- Seals one end of an electronics case against splashes and dust.
- Datum: middle of the case's underside, on its end face; X across, Z up.
- Case end: 104 mm wide and 38 mm high. Walls are 2.5 mm at sides and bottom, 3 mm at the top. At both upper corners a solid rib reaches up to Z 45; open cooling fins stand between the ribs.
- Cover: a flat metal plate, held 2 mm from the case end by four M3 screws at X ±46, Z 5.5 and 39.
- Cable grommets in the cover, 11 mm across, stand inward at X ±15 and ±27, Z 13.
- The case stands on a floor at Z 0.
- Outdoors, warm in use, opened for repair.
- 600 a year.

Thin walls and a sawn end call for a soft seal that needs little force. Closed-cell EPDM foam, 3 mm thick, is squeezed by a third to the 2 mm gap. It stands weather and soaks up no water. Nothing solid stops the cover at 2 mm, and overtightened screws would crush the foam for good. So each screw is turned in evenly, just two turns (2 x 0.5 mm) from where the cover first touches the foam, and threadlocker holds it there.

The shape is flat, so a laser cuts it from sheet and no die is needed.

The outline follows the case end. At the upper corners it rises in two ears, 12 mm wide, round the upper screws. Between them it stops at the roof, so water drains from the fins. The lower edge stays 0.3 mm off the floor.

The opening is 77 x 30 mm with 3 mm corners. This leaves about 4 mm of foam along top and bottom, enough to cover the walls there, and 13.5 mm at the sides, where the screws pass. The grommets keep at least 3.5 mm from its edge.

CAD program (build123d, mm):

```python
"""Driver gasket. Drawn at its free thickness, lying flat: Y here is the brief's Z (up), and the thickness runs along Z."""

from build123d import *

SIDES = (-1, 1)
M3_HOLE = 3.4
CASE_W = 104
CASE_H = 38
FIN_H = 7
LEDGE_FROM = 42.5
PORT_X = 46
PORT_ZS = (5.5, 39)
GASKET_T = 3
GASKET_LAND = 4
COVER_LIFT = 0.3
PORTS = [(side * PORT_X, z) for side in SIDES for z in PORT_ZS]


def cover_outline():
    """The case's end, with an ear over each upper screw; between the ears the fins drain freely."""
    half, ear, top = CASE_W / 2, 2 * PORT_X - CASE_W / 2, CASE_H + FIN_H
    right = [(half, COVER_LIFT), (half, top), (ear, top), (ear, CASE_H)]
    with BuildSketch() as outline:
        Polygon(*right, *[(-x, z) for x, z in reversed(right)], align=None)
        fillet(outline.vertices(), 2)
        with Locations(PORTS):
            Circle(M3_HOLE / 2, mode=Mode.SUBTRACT)
    return outline.sketch


with BuildPart() as gasket:
    with BuildSketch():
        add(cover_outline())
        with Locations((0, CASE_H / 2)):
            RectangleRounded(2 * (LEDGE_FROM - GASKET_LAND), CASE_H - 2 * GASKET_LAND, 3, mode=Mode.SUBTRACT)
    extrude(amount=GASKET_T)

result = gasket.part
```
